- Seals the upright edge of a self-closing door against its frame.
- Datum: middle of the doorway at floor level. The frame's sealing face lies between x = 380 and 400, 5 behind the shut door. Its edges are rounded to 2.25, so it is flat from 382.3 to 397.7.
- The door's flat inner face ends at x = 392.3.
- The seal starts on the floor sheet, at height 2, and meets the strip across the head at 1964.
- The gap may vary by 2 either way, as doors settle.
- The closer shuts with 16 N m, of which the three strips round a door may take 3.5.
- 15 Pa of air pressure; wiped with 70% isopropanol.
- 480 a year.

The closer has little to spare, so the seal must bend and not be crushed. A solid sponge would stiffen quickly when the gap closes to 3. A V strip, with a thin lip hinged on a flat base, stays soft over the whole range if the lip is thin enough.

The base is 10 wide, which just fits between the start of the frame's flat at x = 382.3 and the end of the door's flat face at 392.3, and 1.2 thick for gluing. The lip is 12 wide, so its tip stands out 2 beyond the base. A base as wide as the lip would hang 2 over the frame's rounded edge, where it can't be glued and leaves a crevice for dust. The lip is 0.7 thick and stands 8 high when free. At the nominal 5 gap it is bent by 3, and it should seal from 2.5 to 7.2, which covers the 3 to 7 asked for.

The closing moment hangs on the rubber's hardness and the lip's thickness. The lip bends as a cantilever 12.5 long. In EPDM of 40 Shore A, with a modulus of 1.7 MPa, it presses with about 0.3 N per metre at the 5 gap. Below a gap of about 4 its end lies flat on the door and only a short piece at its root still bends, so at 3 it presses with 1.2. The latch side's strip is 1.96 m long and acts 0.78 m from the hinges, the head's is 0.78 m long and acts at 0.4 m, and the hinge side's hardly counts. So I estimate 0.6 N m for the three strips together, and 2.2 with a gap of 3 all round, which is within the 3.5 allowed, to be tested with the closer. A lip 1 mm thick would press with 3 to 5 N per metre at that gap, and the strips would take 5.5 to 9 N m. At a gap of 7 the 0.7 lip still presses with 0.1, against the 0.07 with which 15 Pa can lift it. The usual 60 to 70 Shore A would take about 5 to 7 N m at a gap of 3 even with the thinner lip, so 40 Shore A must be ordered.

EPDM stands the isopropanol and the constant bending. The section is the same all along, so it is extruded and cut square to 1962.

The model, in OpenSCAD:

```openscad
// Jamb seal. V strip on the rebate, drawn free. It seals any gap from 2.5 to 7.2, and down to a gap of 3, in EPDM of 40 Shore A, all three strips take under 3 N m of the closer's 16
// Drawn lying along x, with the origin on the glued face, in the middle of the strip's length and of the lip's width.
// On the frame it stands upright, with the lip's free edge (+y here) toward the middle of the doorway.

$fn = 96;

HEIGHT = 2140;
ROOF_H = 150;
CABINET_H = HEIGHT - ROOF_H;
PLATE = 2;
// width over the lip, gap to the shut leaf, and how far the leaf bends the lip
SEAL_W = 12;
SEAL_T = 5;
SEAL_BITE = 3;
// the base ends so far short of the lip's tip, to keep off the frame's rounded edge
BASE_CUT = 2;
LINTEL_H = 30;
CEILING_Z = CABINET_H - LINTEL_H;

JAMB_SEAL_L = CEILING_Z + 4 - PLATE;

module seal_section() {
    edge = SEAL_W / 2;
    tip = SEAL_T + SEAL_BITE;
    polygon([
        [-edge, 0],
        [edge - BASE_CUT, 0],
        [edge - BASE_CUT, 1.2],
        // underside of the lip, which is 0.7 thick square to its slope
        [0.9 - edge, 1.2],
        [edge, tip - 0.8],
        [edge, tip],
        [-edge, 1.5]
    ]);
}

module seal(length) {
    rotate([90, 0, 90])
        linear_extrude(height = length, center = true)
            seal_section();
}

seal(JAMB_SEAL_L);
```
